- Closes the low nose at each end of a driverless vehicle and backs its contact-sensing rubber edge.
- Datum: front face, vehicle centreline, underside of the nose.
- Behind: a flat end wall, 600 wide, 82 mm back from the front face. The cap is joined to it.
- Above: a 3 mm deck plate, its upper face 87 up, joined to the cap along its rim. A scanner hangs 40 below the deck's top, 50 in diameter, centred 42 back.
- Cabinet corners above have a 24 mm radius, which the nose should follow.
- On the front: a strip with four M4 screws at ±70 and ±210, 24 up. The edge's lead passes at +110, 24 up, in a bush for an 8.5 mm hole.
- Load: 1.8 kN when the vehicle drives against a wall, spread over 570 mm at 24 up.
- 120 a year.

A push low on the nose tries to fold the front face in under the deck. The load line is 60 mm below the deck's underside, so each millimetre of length carries 1,800 / 570 × 60 = 190 N·mm. In 4 mm plate that is 6 × 190 / 16 = 71 MPa, well inside S235. The same 4 mm takes M4 threads directly, so the strip needs no nuts.

One laser-cut plate with two wide bends makes front and both sides. It saves two corner welds that would have to be ground round. The inside radius is 20 mm, which gives the 24 mm outside that matches the cabinet. The legs run back 82 mm to the end wall, and the height is 87 mm, flush with the deck. Nothing stands inside, which leaves the scanner its room. The lead has its own 8.5 mm hole.

The part in CadQuery (millimetres):

```python
"""End cap."""

import cadquery as cq

HALF_L = 730
HALF_W = 300
SKIRT_Z = 20
DECK_Z = 107
RECESS_X = 648
CORNER_R = 24
CAP_T = 4
EDGE_Z = 44
EDGE_YS = (-210, -70, 70, 210)
LEAD_HOLE = 8.5
WALL_PORTS = [(0, 80), (110, 80)]


def block(x, half_w, r):
    """A block from the open end of the cap to x, its two fore corners rounded."""
    length = x - (RECESS_X - HALF_L)
    return (
        cq.Workplane("XY")
        .center(x - length / 2, 0)
        .rect(length, 2 * half_w)
        .extrude(DECK_Z - SKIRT_Z)
        .edges("|Z and >X")
        .fillet(r)
    )


def make_end_cap():
    z = EDGE_Z - SKIRT_Z
    cap = block(0, HALF_W, CORNER_R).cut(block(-CAP_T, HALF_W - CAP_T, CORNER_R - CAP_T))
    return (
        cap.copyWorkplane(cq.Workplane("YZ"))
        .pushPoints([(y, z) for y in EDGE_YS])
        .hole(4, CAP_T)
        .copyWorkplane(cq.Workplane("YZ"))
        .pushPoints([(WALL_PORTS[1][0], z)])
        .hole(LEAD_HOLE, CAP_T)  # lead of the safety edge
    )


result = make_end_cap()
```
